In our wafer dryer, hot nitrogen and alcohol vapour blow on to the wafers from two PFA tubes. Each tube runs through the vessel and out through a hole in its back wall. Design the part that closes the tube's end and also stops the tube from slipping back into the vessel.

Measure from the tube's end face, which stands 2 mm outside the wall. The tube is 19.05 mm outside and 15.85 mm inside. The hole in the 3 mm steel wall is 19.25 mm. The last gas jet, 65 mm in, must stay open. Outside, there is 120 mm of free length, and the deck lies 23 mm above the tube's axis. Until their feed is connected, both tubes can be pushed out 17 mm further.

Gas arrives at up to 0.3 MPa and 80 °C. Nothing may shed particles or leach into the gas, and the joint is never opened. The part goes on from outside. 24 a year.

Since the joint is never opened, the plug can be welded to the tube, and that asks for the same plastic: PFA. It also stands the alcohol and the 80 °C, and the joint needs no seal or metal.

It is a plain turned piece. A spigot of 15.85 mm fills the bore for 10 mm, which leaves 55 mm to the last jet. A 1 mm chamfer leads it in. The head is 24 mm across and 3 mm thick. It overlaps the 19.25 mm hole by about 2.4 mm all round, so the tube can slip back by no more than the 2 mm to the wall. The deck is still 11 mm above it.

Gas can creep past the spigot and under the head, so at full supply pressure it pushes on the plug over the tube's whole width, with 0.3 × π/4 × 19.05² = 85.5 N. The head covers the tube's end face, so the weld is a 1.5 mm fillet round the tube, behind the head, laid with hot gas and PFA rod. Its throat of 1.06 mm gives π × 19.05 × 1.06 = 63 mm², and the stress is 1.35 MPa, which is little for PFA even at 80 °C.

The 2 mm between head and wall are too narrow to weld in. So the tube is first pushed out by the 17 mm, which leaves 19 mm behind the head, and is drawn back once the weld is cold. The fillet then still clears the wall by 0.5 mm.

Two dozen a year are quickly turned from rod.

CAD program (build123d, mm):

```python
"""Spray plug. Its head keeps the tube in the vessel's wall."""

from build123d import *

PIPE_BORE = 15.85


def turned(*steps, start=0, bore=0):
    """A round piece along z, from steps (diameter, length)."""
    outline, z = [(bore / 2, start)], start
    for d, length in steps:
        outline += [(d / 2, z), (d / 2, z + length)]
        z += length
    with BuildPart() as piece:
        with BuildSketch(Plane.XZ):
            Polygon(*outline, (bore / 2, z), align=None)
        revolve(axis=Axis.Z)
    return piece.part


with BuildPart() as plug:
    add(turned((PIPE_BORE, 10), (24, 3), start=-10))
    chamfer(plug.edges().group_by(Axis.Z)[0], 1)

result = plug.part
```
